- This disc turns against a valve's stator and connects its ports in pairs. Each 60° turn changes every port's partner.
- Stator: lapped steel boss, flat over 4.0 mm, with an R0.25 rim. Six holes of 0.4 mm lie in it on a 2.54 mm circle, 60° apart.
- Drive: the shaft's flat end, 13.96 mm across, has three 2.5 mm pins that stand 3 mm out, at radius 4.5 and at 90°, 190° and 310°.
- The disc runs in a bore of 16 mm.
- Springs press it on the boss with 1,010 N. The liquid is water, methanol or acetonitrile at up to 345 bar.
- Liquid held between two ports counts: the disc may add 0.2 µl.
- It is a wearing part, and service staff must not be able to fit it wrongly. One per valve, 3,000 a year, plus spares.

The boss presses with a mean of 1,010 / 12.6 = 80 MPa, which rules out soft plastics. A filled bearing grade of PEEK carries it, slides on steel and stands the solvents.

Three arc grooves, 0.4 mm wide and 0.25 mm deep, each span 60° on the port circle and hold 0.16 µl. Between them remain lands of about 0.87 mm, pressed with about 52 MPa, 1.5 times the liquid's pressure.

The disc is 14 mm across and 4 mm thick, so the 3 mm pins stay 1 mm below the sealing face. Their holes of 2.65 mm lie outside the boss and follow the pins' unequal gaps; the seal fits one way. Their play lets it lag by about 1°, or 0.02 mm at the ports.

Grooves and holes are moulded in. The back is then skimmed and the face lapped parallel to it, because a moulded face is not flat enough to seal.

The model, in CadQuery:

```python
"""Rotor seal."""

from math import cos, radians, sin
import cadquery as cq

STROKE = 60
HOLE_CIRCLE, PASSAGE_D = 2.54, 0.4
PORT_ANGLES = range(0, 360, STROKE)
SEAL_D, SEAL_T, CHANNEL_H, SEAL_HOLE = 14, 4, 0.25, 2.65
DRIVE_R = 4.5
DRIVE_ANGLES = (90, 190, 310)


def polar(r, angle):
    return r * cos(radians(angle)), r * sin(radians(angle))


def ring_of(r, angles):
    return [polar(r, a) for a in angles]


def arc_slot(plane, r, start, end, width):
    """Round-ended slot along an arc about the origin."""
    inner, outer, middle = r - width / 2, r + width / 2, (start + end) / 2
    (sx, sy), (ex, ey) = polar(r, start), polar(r, end)
    (sdx, sdy), (edx, edy) = polar(width / 2, start - 90), polar(width / 2, end + 90)
    return (
        plane.moveTo(*polar(outer, start))
        .threePointArc(polar(outer, middle), polar(outer, end))
        .threePointArc((ex + edx, ey + edy), polar(inner, end))
        .threePointArc(polar(inner, middle), polar(inner, start))
        .threePointArc((sx + sdx, sy + sdy), polar(outer, start))
        .close()
    )


stock = 0
height = SEAL_T + stock

seal = (
    cq.Workplane("XZ")
    .polyline([(0, 0), (SEAL_D / 2, 0), (SEAL_D / 2 - 0.02 * height, height), (0, height)])
    .close()
    .revolve(360, (0, 0, 0), (0, 1, 0))
)

# each channel joins two neighbouring ports
for angle in PORT_ANGLES[::2]:
    floor = cq.Workplane("XY", origin=(0, 0, SEAL_T - CHANNEL_H))
    channel = arc_slot(floor, HOLE_CIRCLE / 2, angle, angle + STROKE, PASSAGE_D)
    seal = seal.cut(channel.extrude(CHANNEL_H + stock))

drive_holes = (
    cq.Workplane("XY")
    .pushPoints(ring_of(DRIVE_R, DRIVE_ANGLES))
    .circle(SEAL_HOLE / 2)
    .extrude(height)
)
seal = seal.cut(drive_holes)

result = seal
```
